- Job: carry one wheel's stub axle on the side plate of an outdoor robot.
- Datum: axle axis at the plate's outer face, z outward.
- Side plate: 8 mm thick, 62 mm bore, four M6 holes on a 76 mm circle at 45°.
- Bearings: two, 25 × 52 × 15, at z −2 to 13 and 21 to 36, with a spacer ring between. Their inner rings are pressed on the axle.
- Lip seal: 30 × 47 × 7, outside the bearings.
- Room: 96 mm diameter up to z 8; 98 mm inside the wheel from z 19; wheel hub from z 48; belt pulley inside z −11.
- Load: 540 N up and 380 N outward at the tyre's contact, z 61 and 140 mm below the axis. Belt pull 1.7 kN at z −29.
- Rain and grit, −10 to 60 °C.
- 800 a year.

The forces at the ground turn with about 83 N m about the inner bearing, so the outer one, 23 mm away, takes roughly 3.6 kN. With the belt's pull the inner one takes up to 5.2. The two seats must therefore share one axis. I turn the housing from 6061 bar and cut the 52 mm bore and the 62 mm pilot in one chucking.

The bearings enter from the inner end. They stop on the step where the bore narrows to 47 mm at z 36, and that narrower bore takes the seal. A groove for a 52 mm circlip at z −2 holds them in.

The body is 62 mm across, which leaves 5 mm of wall round the bearings. It ends at z 46, 2 mm short of the wheel hub. A 90 mm flange, 8 thick, takes four M6 screws and stays inside the 96 mm room. Black anodising protects it, with the fits masked.

The model, in CadQuery:

```python
"""Bearing housing."""

import math
import cadquery as cq

CLEAR = {3: 3.4, 4: 4.5, 5: 5.5, 6: 6.6, 8: 9}  # ISO 273 clearance holes


def polar(r, *angles):
    return [(r * math.cos(math.radians(a)), r * math.sin(math.radians(a))) for a in angles]


PLATE_T = 8
AXLE_BEARING, AXLE_SEAL = (25, 52, 15), (30, 47, 7)
BEARING_Z, SPACER_L = -2, 8
SHOULDER_Z = BEARING_Z + 2 * AXLE_BEARING[2] + SPACER_L
HOUSING_D, HOUSING_FLANGE, FLANGE_T, HOUSING_END = 62, 90, 8, 46
HOUSING_SCREWS = polar(38, 45, 135, 225, 315)


def section(points):
    """The half section (radius, z) of a round piece."""
    return cq.Workplane("XZ").polyline(points).close()


bore, seal, out, flange = AXLE_BEARING[1] / 2, AXLE_SEAL[1] / 2, HOUSING_D / 2, HOUSING_FLANGE / 2
pilot, groove = out - 0.02, 27.5  # groove for a DIN 472 ring 52 x 2
inside = [(seal + 0.5, HOUSING_END), (seal, HOUSING_END - 0.5), (seal, SHOULDER_Z), (bore, SHOULDER_Z), (bore, BEARING_Z),
          (groove, BEARING_Z), (groove, BEARING_Z - 2.15), (bore, BEARING_Z - 2.15), (bore, 0.5 - PLATE_T), (bore + 0.5, -PLATE_T)]
outside = [(pilot - 0.5, -PLATE_T), (pilot, 0.5 - PLATE_T), (pilot, 0), (flange, 0), (flange, FLANGE_T - 0.5), (flange - 0.5, FLANGE_T),
           (out, FLANGE_T), (out, HOUSING_END - 1), (out - 1, HOUSING_END)]
housing = (
    section(inside + outside)
    .revolve(360, (0, 0, 0), (0, 1, 0))
    .copyWorkplane(cq.Workplane("XY", origin=(0, 0, FLANGE_T)))
    .pushPoints(HOUSING_SCREWS)
    .hole(CLEAR[6], FLANGE_T)
)

result = housing
```
